A silicone tyre on a small toy needs a hub, which a rubber ring drives. Datum: the toy's middle plane, y outward along the axle.

- Tyre: 15 mm outside, 3 mm wide, bore 10.6 mm, centred at y 13; stretched on, must not walk off
- Drive gear inside the hub: 5.3 mm across to y 12, then 3.1 mm to its end at y 14
- O-ring 3 x 1.5 mm on the 3.1 mm seat; squeezed by a fifth, it slips at the wanted 10 mN m
- Fixed steel axle, 1.5 mm, runs right through
- Free space from the gearbox at y 10.55 to the axle's saddle at y 15.55
- Up to 44 N on the wheel when a hand leans on the toy
- The belly's lowest hollow clears the floor by 1.6 mm, and must not take that load
- Made in 200,000 a year

The ring sets the inside. A 5.5 mm bore leaves 1.2 mm round the seat, which squeezes the 1.5 mm ring by 20 %.

A soft ring can't carry 44 N, so the hub has a hard bearing on each side of it. Inward, the same bore runs over the gear's 5.3 mm neck with 0.1 mm of gap. Outward, an end wall 1.3 mm thick runs on the axle with a 1.62 mm bore. The tread's middle lies between the two.

The tyre sits in a groove of 11 mm, so it is stretched by 0.4 mm. Flanges of 12.2 mm, 0.8 mm thick, keep it from walking off. They have a second use: when the tyre is crushed, they meet the floor at 7.5 - 6.1 = 1.4 mm, before the belly's hollow does.

Acetal slides on the steel axle and on the neck. The core forms the bores, and two splits form the groove. The hub is 4.6 mm long and keeps 0.15 mm from the gearbox.

CAD program (CadQuery, mm):

```python
"""Wheel hub. The tyre's groove outside, the clutch ring's bore inside; z runs outward from the robot's middle."""

import cadquery as cq

AXLE_D = 1.5
TRACK = 26
TYRE_W = 3
RIM_D = 11
RIM_FLANGE_D = 12.2
RIM_FLANGE_T = 0.8
RING_Y = 13
RING_ROOM = 2
CLUTCH_D = 5.5
RUN = 0.12

bore, clutch, rim, flange = (AXLE_D + RUN) / 2, CLUTCH_D / 2, RIM_D / 2, RIM_FLANGE_D / 2
a, b, floor = (TRACK - TYRE_W) / 2, (TRACK + TYRE_W) / 2, RING_Y + RING_ROOM / 2
start, end = a - RIM_FLANGE_T, b + RIM_FLANGE_T

result = (
    cq.Workplane("XZ")
    .polyline([
        (clutch + 0.3, start), (flange, start), (flange, a - 0.03), (rim, a), (rim, b), (flange, b + 0.03), (flange, end),
        (bore, end), (bore, floor + 0.3), (bore + 0.3, floor), (clutch, floor), (clutch, start + 0.5),
    ])
    .close()
    .revolve(360, (0, 0, 0), (0, 1, 0))
)
```
